We need the long side wall of a palletizer's steel base, 100 a year. Measure x from the arm's axis and z from the floor. The wall stands under the edge of a deck whose underside is at z = 115.5; that edge runs from x = -510 to 720. At the front end a 6.35 mm outrigger wall, from x = -516.35 to -510, butts against its outer face. Behind it, cross ribs form two tunnels for a truck's tines, clear from x = -305 to -105 and from 72 to 272. The tines are 150 by 45 mm and come in at floor level. The station weighs about 440 kg and is lifted on the tines; assume that two of the four contact points carry all of it. Hands will touch the edges.

The wall is a flat plate, so it is laser cut from 6.35 mm S235, which welds to its neighbours. It is 115.5 high and runs from x = -516.35 to 720, so its front end covers the full thickness of the outrigger wall.

Both tine openings are cut open at the floor edge, 200 wide and 55 high. That leaves 25 mm at each side of a tine and 10 above it. Their upper corners have a 6 mm radius to ease the stress there.

Above an opening 60.5 mm of plate remains. With 2.16 kN in the middle of the 200 mm span it bends with 108 Nm; over a section modulus of 3,870 mm3 that is 28 MPa, without counting the deck. The long straight edges are broken by 0.3 on both faces, and so are the arcs in the openings' upper corners: they are tangent to the straight edges, and the chamfer follows them round. A break along the two faces alone would leave the eight corner edges across the plate's thickness sharp, four at the wall's ends and four at the openings' mouths. Hands can touch these too, so they are also broken by 0.3.

CAD program (FreeCAD, mm):

```python
"""Near skirt: the long side wall, drawn lying flat. x is the brief's x, y is the height above the floor, and z runs through the plate from its inner face to its outer face."""

import FreeCAD as App
import Part
from FreeCAD import Vector

DECK, DECK_T, SKIRT_T = 125, 9.53, 6.35
BASE_FRONT = -750
BASE_BACK = 720
RIGGER_W = 240
FORKS, FORK_W, FORK_H = (-205, 172), 200, 55
EDGE_BREAK, SHORT_EDGE = 0.3, 7  # the break, and the length above which a straight edge of the two faces gets it; the chamfer runs on round tangent arcs


def make_deburred(t, maker, *sizes):
    """A laser-cut piece of this thickness, with its cut edges broken on both faces, and its corners across the thickness."""
    piece = maker(*sizes)
    smooth = [e for f in piece.Faces if isinstance(f.Surface, Part.Cylinder) for e in f.Edges]  # where an arc runs into a flat there is no corner to break
    corners = [e for e in piece.Edges if e.BoundBox.ZLength > t / 2 and not any(e.isSame(s) for s in smooth)]
    rims = [e for e in piece.Edges if isinstance(e.Curve, Part.Line) and e.BoundBox.ZLength < t / 2 and e.Length > SHORT_EDGE]
    return piece.makeChamfer(EDGE_BREAK, rims + corners)


SKIRT_H = DECK - DECK_T
RIGGER_BACK = BASE_FRONT + RIGGER_W


def make_side_skirt(start):
    """It runs from x = start to the base's back, with both fork openings."""
    plate = Part.makeBox(BASE_BACK - start, SKIRT_H, SKIRT_T, Vector(start, 0, 0))
    notches = [Part.makeBox(FORK_W, FORK_H + 1, SKIRT_T + 2, Vector(x - FORK_W / 2, -1, -1)) for x in FORKS]
    plate = plate.cut(notches).Solids[0]
    notch_corners = [e for e in plate.Edges if e.BoundBox.ZLength > SKIRT_T / 2 and abs(e.CenterOfMass.y - FORK_H) < 0.01]
    return plate.makeFillet(6, notch_corners)


result = make_deburred(SKIRT_T, make_side_skirt, RIGGER_BACK - SKIRT_T)
Part.show(result)
```
